A small cover plate closes the connector recess in the side of a motor's terminal box. This gasket seals it to IP54 against coolant splash.

1. Plate: 64 mm square, corner radius 6 mm, flat.
2. Box: a flat pad of about the same outline. The recess in it is 57 mm square, and its corners are stepped in by 9.5 mm.
3. Four metal stops, ⌀8 mm, on a 47 mm square, set the gap between plate and pad at 2 mm. The screws run through them.
4. The connector in the middle is up to 22 mm across and must stay clear.
5. The plate comes off when the machine's cable is plugged in.
6. 3,000 a year.

Only 3.5 mm of pad lies under the plate's edge beside the recess, and light screws do the clamping. That suits soft closed-cell foam better than solid rubber. A 3 mm sheet closed to the 2 mm gap is squeezed by a third, and the metal stops keep it from being crushed.

The gasket is cut with a steel-rule die. The outline follows the plate. Four 9 mm holes pass the stops with 0.5 mm to spare all round.

The inside could follow the stepped recess, but that would leave thin strips that tear and stretch. A plain 49 mm round hole overhangs the recess a little instead. It leaves 7.5 mm at the sides and about 4 mm between hole and stops, so the ring keeps its shape when handled. The connector has ample room.

CAD program (FreeCAD, mm):

```python
"""Plate gasket."""

import FreeCAD as App
import Part
from FreeCAD import Vector

BOX_WALL = 4
GASKET_T = 3
PLATE_STOP_D = 8
PLATE_W = 64
PLATE_SCREWS = 47
PLATE_POCKET = 57


def plate_outline(hole):
    plate = Part.makeBox(PLATE_W, PLATE_W, GASKET_T, Vector(-PLATE_W / 2, -PLATE_W / 2, 0))
    corners = [e for e in plate.Edges if abs(e.CenterOfMass.z - GASKET_T / 2) < 1e-6]
    plate = plate.makeFillet(6, corners)
    holes = [
        Part.makeCylinder(hole / 2, GASKET_T + 2, Vector(x, y, -1))
        for x in (-PLATE_SCREWS / 2, PLATE_SCREWS / 2)
        for y in (-PLATE_SCREWS / 2, PLATE_SCREWS / 2)
    ]
    return plate.cut(holes)


gasket = plate_outline(PLATE_STOP_D + 1)
gasket = gasket.cut(Part.makeCylinder(PLATE_POCKET / 2 - BOX_WALL, GASKET_T + 2, Vector(0, 0, -1)))

result = gasket
Part.show(result)
```
